This suspension link joins a rover's frame to its front wheel carrier, with parallel pivots 130 mm apart. At the inner pivot it sits between two plates 22 mm apart, on a 6 mm pin that is bonded into it and turns in the plates' bushes, whose flanges take 1 mm each side. At the outer pivot it straddles a carrier 44 mm wide, on 6 mm shoulder screws in flanged bushes of 8 mm outside diameter, 8 mm long, with 1 mm flanges. Two spring dampers pass either side of it, leaving 24 mm between them up to 46 mm from the inner pivot. A jolt puts 750 N along the link, and 85 N fore and aft at 203 mm from the inner pivot. It swings 18.5 degrees in all, outdoors. Forty are needed a year.

The shape follows from what it must pass: narrow between the dampers, then wide enough to straddle the carrier. It is milled from 12 mm 6061-T6 plate. Forty a year doesn't justify a forging die.

The neck is 19.6 mm wide, which leaves 0.2 mm of play beside each bush flange and 2.2 mm to each damper. It stays straight for about 42 mm, then spreads. The fork opens 46.4 mm, again 0.2 mm a side over the flanges, and its cheeks are 8 mm thick to hold the full bush.

The weakest section is at the inner pivot, where the 6 mm hole leaves half the thickness. The fore-and-aft load gives 85 x 203 = 17 N m on 384 mm³, or 45 MPa, and the pull adds 6. Both ends are rounded about their pivots so they can swing. The pivots are reamed in line in a jig, so that the arm doesn't bind.

The model, in CadQuery:

```python
"""Front upper arm."""

import cadquery as cq

LEAD_IN = 0.4
ARM = 130
ARM_T = 12
PIVOT_D = 6
BUSH_D = 8
PIVOT_GAP = 1.2
LUG = 8
UPRIGHT_HALF, FRONT_INNER = 22, 11
FORK_IN, FORK_OUT = UPRIGHT_HALF + PIVOT_GAP, UPRIGHT_HALF + PIVOT_GAP + LUG


def across_u(half):
    """The corners and their mirror images on the other side of u = 0."""
    return half + [(-c[0], *c[1:]) for c in half[::-1] if c[0]]


ROOT, TIP = -ARM_T / 2, ARM + ARM_T / 2
NECK = FRONT_INNER - PIVOT_GAP
FRONT_FORK = [(FORK_OUT, TIP), (FORK_IN, TIP), (FORK_IN, ARM - 35, 6)]

half = [(NECK, ROOT), (NECK, 46, 12), (42, 86, 6), (42, 104, 6), (FORK_OUT, 116, 6), *FRONT_FORK]
corners = across_u(half)

link = (
    cq.Workplane("XY", origin=(0, 0, -ARM_T / 2))
    .polyline([c[:2] for c in corners])
    .close()
    .extrude(ARM_T)
)
for u, v, radius in (c for c in corners if len(c) > 2):
    link = link.edges("|Z").edges(cq.selectors.NearestToPointSelector((u, v, 0))).fillet(radius)

# both ends are round about their pivots
side = cq.Workplane("YZ", origin=(-ARM, 0, 0)).center(ARM / 2, 0).slot2D(ARM + ARM_T, ARM_T).extrude(2 * ARM)
link = link.intersect(side)

# a reamed hole right through the neck, with a lead-in at each mouth
link = link.cut(cq.Workplane("YZ", origin=(-NECK, 0, 0)).circle(PIVOT_D / 2).extrude(2 * NECK))
link = link.edges("%CIRCLE").edges(cq.selectors.RadiusNthSelector(0)).chamfer(LEAD_IN)

# pivot seats in the fork
link = link.cut(cq.Workplane("YZ", origin=(-FORK_OUT, ARM, 0)).circle(BUSH_D / 2).extrude(2 * FORK_OUT))

# arm holes
link = link.cut(
    cq.Workplane("XY", origin=(0, 0, -ARM_T / 2))
    .pushPoints([(-36, 98), (36, 98)])
    .circle(4 / 2)
    .extrude(ARM_T)
)

result = link
```
